We need the nose, floor and tail of a tracked robot's rainproof hull, 150 a year. Datum: x from the centreline, y from the middle of the wheelbase (nose negative), z from the ground.

Side walls 346 apart follow this outline (y, z): (-457, 386), (-488, 355), (-488, 238), (-400, 132), (335, 132), (412, 348), (412, 404), (378, 440). Seals land at both ends: front rising 9.5° rearward, rear level with M6 at (±70, 360).

Nose: 48 lamp barrels at x ±114, z 307, M4 on 68 squares; 44 socket at z 279, M4 on 53; latches, M3 at x ±56, z 330 and 312.

Sloping rear, distances down from (412, 348): 120 fan at 153, M4 on 105; 80 vents at x ±124, 55, M4 on 71.5; M22 at (-58, 45), (58, 38); M12 at (58, 76); stop-button box over x ±30, 12 to 84, wired from inside. Upper bevel: M12 aerial, x -90.

Floor: M8 at (±152, ±245), 400 N each.

The outline is fixed, so the choice is how many pieces make it. I cut one 2 mm DC01 sheet by laser and fold it with eight bends of 2 mm inside radius. No seam then crosses nose, floor or tail; only the seams to the two side walls remain.

The ends fold inward as seal flanges, 20 mm at the front and 33 mm at the rear, where M6 nuts also need room.

Lamp hoods, charging socket, latches and vents are screwed on from outside, where it is hard to hold a nut behind them. Their holes are sized for self-clinching nuts: 5.4 mm for M4 and 4.2 mm for M3. The fan's four holes are plain 4.5 mm, since its screws pass through to the fan. Behind the stop-button box I cut a 48 × 60 mm window, so that its contacts and nut go in from the hull. The floor has four 9 mm holes for the M8 screws.

CAD program (build123d, mm):

```python
"""Hull belly. Nose, floor and tail, folded from one sheet."""

import math
from build123d import *

HULL_HALF = 175
SHEET, BEND_R = 2, 2
INSIDE = HULL_HALF - SHEET
FLOOR_Z, RIM_Z = 132, 440
NOSE_Y, NOSE_LOW, NOSE_HIGH = -488, 238, 355
FLOOR_FRONT, FLOOR_REAR = -400, 335
TAIL_Y, TAIL_LOW, TAIL_HIGH, TAIL_RIM_Y = 412, 348, 404, 378
HINGE_Y = -134
LID_SLOPE = 9.5
NOSE_RIM, TAIL_RIM = 20, 33
SEAL_GAP = 2
LID_T = 1.5
LID_R = 1.5
TAB_GAP = 3
DECK_SCREWS = [(x, 360) for x in (-70, 70)]
LAMP_X, LAMP_Z, LAMP_BARREL = 114, 307, 48
HOOD_SCREWS = 68
SOCKET_Z = 279
SOCKET_SCREWS = 53
SOCKET_BARREL = 44
LATCH_X = 56
KEEPER_T = 1.5
LATCH_REACH = 22
LATCH_WIRE = 2.5
LATCH_BAIL = (-6, 5)
LATCH_HOLES = (-10, -28)
WHEEL_PITCH = 245
BOGIE_YS = (-WHEEL_PITCH, WHEEL_PITCH)
CROSS_HULL_X = 152
ISOLATOR_AT, PAYLOAD_AT, PAYLOAD_FUSE_AT = (-58, 45), (58, 38), (58, 76)  # x, and distance down the rear wall
PANEL_HOLE = 22.3
STUD_HOLE = 12.3
POD_WINDOW, POD_WINDOW_AT = (48, 60), (0, 46)
AERIAL_X = -90
FAN_AT = (0, 153)
FAN_SCREWS = 105
FAN_BORE = 115.6
OUTLETS = [(x, 55) for x in (-124, 124)]
OUTLET_SCREWS = 71.5
OUTLET_BORE = 76
CLEAR = {3: 3.4, 4: 4.5, 5: 5.5, 6: 6.6, 8: 9}
CLINCH = {3: (4.2, 6.3, 1.5), 4: (5.4, 7.9, 2), 6: (8.7, 11, 4)}  # shank, body, height


def polar(r, angle, centre=(0, 0)):
    return centre[0] + r * math.cos(math.radians(angle)), centre[1] + r * math.sin(math.radians(angle))


def heading(a, b):
    return math.degrees(math.atan2(b[1] - a[1], b[0] - a[0]))


def square_of(side):
    return [(x * side / 2, y * side / 2) for x in (-1, 1) for y in (-1, 1)]


def turn_at(a, b, c):
    return (heading(b, c) - heading(a, b) + 180) % 360 - 180


def beside(points, offset):
    """The line that runs at an offset to the left of an open line."""
    out = [polar(offset, heading(*points[:2]) + 90, points[0])]
    for a, b, c in zip(points, points[1:], points[2:]):
        half = turn_at(a, b, c) / 2
        out.append(polar(offset / math.cos(math.radians(half)), heading(a, b) + half + 90, b))
    return out + [polar(offset, heading(*points[-2:]) + 90, points[-1])]


def outline(corners):
    """A face through corners (x, y) or (x, y, radius)."""
    if sum(a[0] * b[1] - a[1] * b[0] for a, b in zip(corners, corners[1:] + corners[:1])) < 0:
        corners = corners[::-1]
    runs = []
    for a, b, c in zip(corners[-1:] + corners, corners, corners[1:] + corners[:1]):
        radius, half = (b[2] if len(b) > 2 else 0), turn_at(a, b, c) / 2
        back = radius * abs(math.tan(math.radians(half)))
        crown = polar(math.hypot(back, radius) - radius, heading(a, b) + half + math.copysign(90, half), b)
        runs.append((polar(-back, heading(a, b), b), crown, polar(back, heading(b, c), b)))
    edges = []
    for run, following in zip(runs, runs[1:] + runs[:1]):
        if math.dist(run[0], run[2]) > 1e-6:
            edges.append(Edge.make_three_point_arc(*run))
        if math.dist(run[2], following[0]) > 1e-6:
            edges.append(Edge.make_line(run[2], following[0]))
    return Face(Wire(edges))


def bent(points, thickness, radius):
    """The section of a bent sheet that lies to the left of its mould line."""
    turns = [turn_at(*three) for three in zip(points, points[1:], points[2:])]
    near = [0, *(radius + thickness * (turn > 0) for turn in turns), 0]
    far = [0, *(radius + thickness * (turn < 0) for turn in turns), 0]
    return outline([(*p, r) for p, r in zip(points, near)] + [(*p, r) for p, r in zip(beside(points, thickness), far)][::-1])


BEVEL = (RIM_Z - NOSE_HIGH - (HINGE_Y - NOSE_Y) * math.tan(math.radians(LID_SLOPE))) / (1 - math.tan(math.radians(LID_SLOPE)))
BROW, KINK = (NOSE_Y + BEVEL, NOSE_HIGH + BEVEL), (HINGE_Y, RIM_Z)
LID_LONG = math.dist(BROW, KINK)
HULL_LINE = [BROW, (NOSE_Y, NOSE_HIGH), (NOSE_Y, NOSE_LOW), (FLOOR_FRONT, FLOOR_Z), (FLOOR_REAR, FLOOR_Z),
             (TAIL_Y, TAIL_LOW), (TAIL_Y, TAIL_HIGH), (TAIL_RIM_Y, RIM_Z)]
SLOPE = Location((0, *KINK), (LID_SLOPE, 0, 0))  # the sloping rim, from its rear end
NOSE = Location(Plane((0, NOSE_Y, 0), x_dir=(1, 0, 0), z_dir=(0, -1, 0)))
TAIL_ANGLE = heading((TAIL_Y, TAIL_LOW), (FLOOR_REAR, FLOOR_Z))
TAIL = Location(Plane((0, TAIL_Y, TAIL_LOW), x_dir=(1, 0, 0), z_dir=(0, *polar(1, TAIL_ANGLE + 90))))
TAIL_BEVEL = Location(Plane((0, (TAIL_Y + TAIL_RIM_Y) / 2, (TAIL_HIGH + RIM_Z) / 2), x_dir=(1, 0, 0), z_dir=(0, *polar(1, heading(*HULL_LINE[-2:]) - 90))))
AERIAL = TAIL_BEVEL * Pos(AERIAL_X, 0)
FAN_HOLES = [(FAN_AT[0] + u, FAN_AT[1] + v) for u, v in square_of(FAN_SCREWS)]
OUTLET_HOLES = [(x + u, y + v) for x, y in OUTLETS for u, v in square_of(OUTLET_SCREWS)]
LID_TOP = SEAL_GAP + LID_T
TAB_TURN = 45 - LID_SLOPE
TAB_ROOT = (-LID_LONG + (LID_TOP * math.cos(math.radians(TAB_TURN)) - TAB_GAP - LID_T) / math.sin(math.radians(TAB_TURN)), LID_TOP)
TAB = Location((0, *TAB_ROOT), (TAB_TURN, 0, 0))  # the lid's front tab, in the lid's own frame
HOOK_DEEP = KEEPER_T + LID_R
TAB_TOP = (SLOPE * TAB).position
HOOK_ALONG = (TAB_TOP.Y - NOSE_Y + LATCH_BAIL[1]) * math.sqrt(2) - HOOK_DEEP
LATCH_Z = (SLOPE * TAB * Pos(0, -HOOK_ALONG, HOOK_DEEP)).position.Z - (LID_R - LATCH_WIRE / 2) - (LATCH_REACH - LATCH_WIRE / 2) + 0.05
NOSE_SCREWS = [(x + u, LAMP_Z + v) for x in (-LAMP_X, LAMP_X) for u, v in square_of(HOOD_SCREWS)] + [(u, SOCKET_Z + v) for u, v in square_of(SOCKET_SCREWS)]
LATCH_SCREWS = [(x, LATCH_Z + h) for x in (-LATCH_X, LATCH_X) for h in LATCH_HOLES]
CROSS_SCREWS = [(x, y) for y in BOGIE_YS for x in (-CROSS_HULL_X, CROSS_HULL_X)]

line = [polar(NOSE_RIM, LID_SLOPE, BROW), *HULL_LINE, (TAIL_RIM_Y - TAIL_RIM, RIM_Z)]
nose_holes = [([(x, LAMP_Z) for x in (-LAMP_X, LAMP_X)], LAMP_BARREL + 0.5), ([(0, SOCKET_Z)], SOCKET_BARREL + 1), (NOSE_SCREWS, CLINCH[4][0]), (LATCH_SCREWS, CLINCH[3][0])]
tail_holes = [([ISOLATOR_AT, PAYLOAD_AT], PANEL_HOLE), ([PAYLOAD_FUSE_AT], STUD_HOLE), ([FAN_AT], FAN_BORE), (FAN_HOLES, CLEAR[4]), (OUTLETS, OUTLET_BORE), (OUTLET_HOLES, CLINCH[4][0])]
with BuildPart() as belly:
    extrude(Plane.YZ * bent(line, SHEET, BEND_R), amount=INSIDE, both=True)
    for wall, holes in ((NOSE, nose_holes), (TAIL, tail_holes), (AERIAL, [([(0, 0)], STUD_HOLE)])):
        for places, d in holes:
            with Locations(*[wall * Pos(p) for p in places]):
                Hole(d / 2, 2 * SHEET)
    with BuildSketch(TAIL * Pos(POD_WINDOW_AT)):
        RectangleRounded(*POD_WINDOW, 4)
    extrude(amount=-SHEET, mode=Mode.SUBTRACT)
    for places, z, d in ((CROSS_SCREWS, FLOOR_Z, CLEAR[8]), (DECK_SCREWS, RIM_Z, CLINCH[6][0])):
        with Locations(*[(*p, z) for p in places]):
            Hole(d / 2, 2 * SHEET)

result = belly.part
```
